A thyristor's thin nickel-iron-cobalt cap has to be resistance-welded, gas-tight, to a copper body. Copper draws the weld's heat and current away, so we need a piece between them.

Take the body's flat shoulder as datum. The shoulder is a hexagon 22 mm across flats, and a round rim of 17.2 mm diameter rises from its middle. The new piece is soldered to the shoulder, as brazing heat would soften the body's hardened copper alloy. The cap's flange is 0.5 mm thick and 21 mm across. Its underside is flat from 19 to 21 mm diameter and rests 0.7 mm above the shoulder before welding. The cap can sit 0.1 mm off centre.

The weld is made in one pulse all round. In service the joint carries a 49 N pull (39.2 N from the cathode terminal and 9.8 N from the gate's) and must stay tight for ten years. Quantity: 50,000 a year.

Mild steel DC01 can be both soldered to copper and welded to the cap. The ring is 21 mm outside, like the flange, and its 17.3 mm bore drops over the rim with 0.05 mm to spare all round.

A flat ring would touch the flange at random spots and weld there only. So a rib concentrates the current: 0.2 mm high, 0.6 mm wide at the foot and 0.2 mm at the crest. On the 0.5 mm ring it brings the flange to the 0.7 mm level.

The rib runs at 20 mm diameter, the middle of the flange's flat. That leaves 0.4 mm from the crest to either edge, against 0.15 mm of combined play in ring and cap.

The ring is blanked thick and narrow, then coined in a closed die. The metal squeezed out of the thickness raises the rib, so it needs no cutting.

The part in FreeCAD (millimetres):

```python
"""Weld ring."""

import FreeCAD as App
import Part
from FreeCAD import Vector

RIM_D = 17.2
RING_D, RING_BORE, RING_T = 21, RIM_D + 0.1, 0.5
RIB_FOOT, RIB_CREST, RIB_H = 0.6, 0.2, 0.2  # weld projection, as it is before welding
CAP_D = 18.4
FLANGE_D, FLANGE_R = RING_D, 0.3
RIB_D = (CAP_D + 2 * FLANGE_R + FLANGE_D) / 2  # under the middle of the flange's flat

profile = Part.makePolygon([
    Vector(RING_BORE / 2, 0, 0),
    Vector(RING_BORE / 2, 0, RING_T),
    Vector(RIB_D / 2 - RIB_FOOT / 2, 0, RING_T),
    Vector(RIB_D / 2 - RIB_CREST / 2, 0, RING_T + RIB_H),
    Vector(RIB_D / 2 + RIB_CREST / 2, 0, RING_T + RIB_H),
    Vector(RIB_D / 2 + RIB_FOOT / 2, 0, RING_T),
    Vector(RING_D / 2, 0, RING_T),
    Vector(RING_D / 2, 0, 0),
    Vector(RING_BORE / 2, 0, 0),
])
ring = Part.Face(profile).revolve(Vector(0, 0, 0), Vector(0, 0, 1), 360)

result = ring
Part.show(result)
```
